Enamelled coils on a 600 V bus share slots in a steel core, and something must keep wire from iron in each slot. Radii are from the motor's axis.
- Slot: from radius 43 to 56 mm, 7.5 mm wide at the inner end and 12.1 mm at the outer, with 1 mm corner radii outside. Its mouth toward the rotor is 3 mm wide.
- The core is 90 mm long. At each end the coils turn over supports 3.5 mm high.
- The winding needle comes in through the mouth, with this part already in place.
- Afterwards a tee-shaped strip, its bar 6.6 mm wide and 0.5 mm thick, is pushed in lengthwise to close the mouth. It needs something to rest on.
- At least 3 mm of surface path from wire to iron everywhere.
- Winding at up to 155 °C, later set in epoxy.
- 90,000 a year.

The slot has one section from end to end, so the liner is a drawn PPSU channel cut to length. PPSU stays stiff at 155 °C, and a 0.5 mm wall takes little room from the copper.

Surface path decides the shape. A plain U would leave bare edges at the mouth, so the channel turns in under the tooth tips with two lips. They leave 2.5 mm open for the needle, narrower than the iron's 3 mm, so the needle meets plastic first. The closing strip rests on the lips. From the wire, the path runs down the strip's edge, back along the lip, round the lip's end and across to the iron: 0.5 + 2.05 + 0.5 + 0.25 = 3.3 mm.

At the core's ends the liner stands out by the height of the coil supports. That makes it 97 mm long and gives 3.5 mm of path there.

The model, in FreeCAD:

```python
"""Slot liner."""

import FreeCAD as App
import Part
from FreeCAD import Vector
from math import acos, cos, radians, sin, tan

CORE_L = 90
SLOTS = 18
TOOTH_W = 7.5
SLOT_PITCH = 360 / SLOTS
SLOT_TOP, SLOT_BOTTOM, SLOT_RADIUS = 43, 56, 1
LINER_T = 0.5
LINER_MOUTH = 2.5
INSULATOR_T = 2
SADDLE_H = 1.5
LINER_OUT = INSULATOR_T + SADDLE_H  # the liners stand this far out of the core


def rounded(corners):
    """Start, middle and end of the arc at each corner of a closed outline; a sharp corner has no middle."""
    points, turns = [Vector(c[0], c[1], 0) for c in corners], []
    for k, corner in enumerate(corners):
        here = points[k]
        if len(corner) == 2:
            turns.append((here, None, here))
            continue
        back, on = (points[k - 1] - here).normalize(), (points[(k + 1) % len(points)] - here).normalize()
        half, radius = acos(back.dot(on)) / 2, corner[2]
        turns.append((here + back * (radius / tan(half)), here + (back + on).normalize() * (radius / sin(half) - radius), here + on * (radius / tan(half))))
    return turns


def outline(corners):
    """A face through corners (x, y) or (x, y, radius)."""
    edges = []
    turns = rounded(corners)
    for (start, middle, end), following in zip(turns, turns[1:] + turns[:1]):
        if middle is not None:
            edges.append(Part.Arc(start, middle, end).toShape())
        edges.append(Part.LineSegment(end, following[0]).toShape())
    return Part.Face(Part.Wire(edges))


def flank(u):
    """Half a slot's width at u from the axis."""
    return u * tan(radians(SLOT_PITCH / 2)) - TOOTH_W / 2 / cos(radians(SLOT_PITCH / 2))


LINER_L = CORE_L + 2 * LINER_OUT
LINER_WALL = LINER_T / cos(radians(SLOT_PITCH / 2))
WEDGE_FROM = SLOT_TOP + LINER_T


def mirrored(corners):
    return [(u, -v, *r) for u, v, *r in reversed(corners)]


# Its lips turn in under the tooth tips and lap the wedge: 3.3 of path from wire to iron, and 3.5 at the ends
lip, floor = LINER_MOUTH / 2, SLOT_BOTTOM - LINER_T
outer = [(SLOT_TOP, lip), (SLOT_TOP, flank(SLOT_TOP), LINER_T), (SLOT_BOTTOM, flank(SLOT_BOTTOM), SLOT_RADIUS)]
inner = [(floor, flank(floor) - LINER_WALL, SLOT_RADIUS - LINER_T), (WEDGE_FROM, flank(WEDGE_FROM) - LINER_WALL), (WEDGE_FROM, lip)]
liner = outline(outer + mirrored(outer) + mirrored(inner) + inner).extrude(Vector(0, 0, LINER_L))

result = liner
Part.show(result)
```
